Design the motor housing of a robot arm joint; three are needed a year. Distances run back from the reducer's output face.

- Reducer: rear face at 34 mm, 107 mm across, with a 67 mm spigot 3 mm long. On a 96 mm circle it has six clearance holes for M5 screws, which hold the whole joint to the arm, and three M4 threads 30° off them. Its wave generator spins as far back as 37 mm.
- Rotor's front bearing: 15 × 24 × 5 mm, from 40 to 45 mm.
- Stator: 70 mm outside, from 50 to 64 mm; its windings, 65 mm across, stand out 3.5 mm at each end. The rotor runs in it with a 0.5 mm gap.
- Rear cap with the other bearing: 70 mm spigot, face at 70 mm. Three M3 pillars on a 76 mm circle hold it.
- On one joint an 85 mm bore cover slides over the body from behind.
- Motor torque is 1 N m, about 1.8 at peak; its heat must get out.

The 0.5 mm gap round the rotor decides this piece: both bearings and the stator must share one axis. I turn it from 6061-T6 bar, which also leads the motor's heat to the arm.

The stator's bore, 70.04 mm, runs on to the rear face and centres the cap as well. It is cut in the same chucking as the front bearing's 23.99 mm seat, so one set-up governs the gap. The stator is glued in against a shoulder at 50 mm.

A web from 38.5 to 45 mm holds the bearing. It clears wave generator and windings by 1.5 mm each.

The second chucking cuts the 67.03 mm recess for the reducer's spigot. The 7 mm flange matches the reducer's 107 mm and has its nine holes. Behind it the body is 82 mm across: that passes the cover, clears the M5 heads, and leaves a 6 mm wall for the three M3 threads.

CAD program (CadQuery, mm):

```python
"""Joint housing."""

import cadquery as cq
from math import cos, radians, sin


def sind(angle):
    return sin(radians(angle))


def cosd(angle):
    return cos(radians(angle))


def polar(radius, angle):
    return (radius * cosd(angle), radius * sind(angle))


def bolt_circle(count, diameter, start=0):
    return [polar(diameter / 2, start + 360 * k / count) for k in range(count)]


PITCH = {2: 0.4, 3: 0.5, 4: 0.7, 5: 0.8, 6: 1.0, 8: 1.25, 10: 1.5}
CLEAR = {2: 2.4, 3: 3.4, 4: 4.5, 5: 5.5, 6: 6.6, 8: 9.0, 10: 10.5}
TAP_DRILL = {2: 1.6, 3: 2.5, 4: 3.3, 5: 4.2, 6: 5.0, 8: 6.8, 10: 8.5}
BEARINGS = {"3202": (15, 35, 15.9), "3805": (25, 37, 10), "6001": (12, 28, 8), "6004": (20, 42, 12), "6005": (25, 47, 12), "6801": (12, 21, 5), "6802": (15, 24, 5), "6804": (20, 32, 7),
            "6805": (25, 37, 7), "6807": (35, 47, 7), "6901": (12, 24, 6)}
SEAT = {name: outside - (0.02 if outside > 30 else 0.01) for name, (_, outside, _) in BEARINGS.items()}  # a light press in aluminium
REDUCER_D = 107
REDUCER_SPIGOT = 67
FLANGE_Z = -34
HOUSING_Z = -41
HOUSING_END = -70
MOUNT_HOLES = bolt_circle(6, 96)
REDUCER_HOLES = bolt_circle(3, 96, 30)
STATOR_D = 70
STATOR_Z = (-64, -50)
HOUSING_D = 82
PILLAR_HOLES = bolt_circle(3, 76, 90)
FRONT_BEARING = -45


def turned(*profile):
    """Revolves the corners (diameter, z) about Z. A third figure chamfers that corner."""
    corners = [cq.Vector(d / 2, z) for d, z, *_ in profile]
    points = []
    for k, corner in enumerate(corners):
        neighbours = (corners[k - 1], corners[(k + 1) % len(corners)])
        points += [corner + (n - corner).normalized() * profile[k][2] for n in neighbours] if len(profile[k]) > 2 else [corner]
    return cq.Workplane("XZ").polyline([(p.x, p.y) for p in points]).close().revolve(360, (0, 0, 0), (0, 1, 0))


def tapped(body, z, spots, size, depth):
    """Blind threads up from z, with the tap drill three pitches deeper."""
    face = cq.Workplane("XY", origin=(0, 0, z))
    return (
        body
        .copyWorkplane(face).pushPoints(spots).circle(size / 2).cutBlind(depth)
        .copyWorkplane(face).pushPoints(spots).circle(TAP_DRILL[size] / 2).cutBlind(depth + 3 * PITCH[size])
    )


bearing, high = FRONT_BEARING, STATOR_Z[1]
housing = turned((REDUCER_SPIGOT + 0.03, FLANGE_Z, 0.4), (REDUCER_D, FLANGE_Z, 0.5), (REDUCER_D, HOUSING_Z, 0.5), (HOUSING_D, HOUSING_Z), (HOUSING_D, HOUSING_END, 0.4),
                 (STATOR_D + 0.04, HOUSING_END, 0.5), (STATOR_D + 0.04, high), (STATOR_D - 3, high), (STATOR_D - 3, bearing), (SEAT["6802"], bearing, 0.3), (SEAT["6802"], bearing + 5),
                 (21, bearing + 5), (21, FLANGE_Z - 4.5), (REDUCER_SPIGOT + 0.03, FLANGE_Z - 4.5))
flange = cq.Workplane("XY", origin=(0, 0, FLANGE_Z))
housing = (
    housing
    .copyWorkplane(flange).pushPoints(MOUNT_HOLES).circle(CLEAR[5] / 2).cutBlind(HOUSING_Z - FLANGE_Z)
    .copyWorkplane(flange).pushPoints(REDUCER_HOLES).circle(CLEAR[4] / 2).cutBlind(HOUSING_Z - FLANGE_Z)
)
housing = tapped(housing, HOUSING_END, PILLAR_HOLES, 3, 7)

result = housing
```
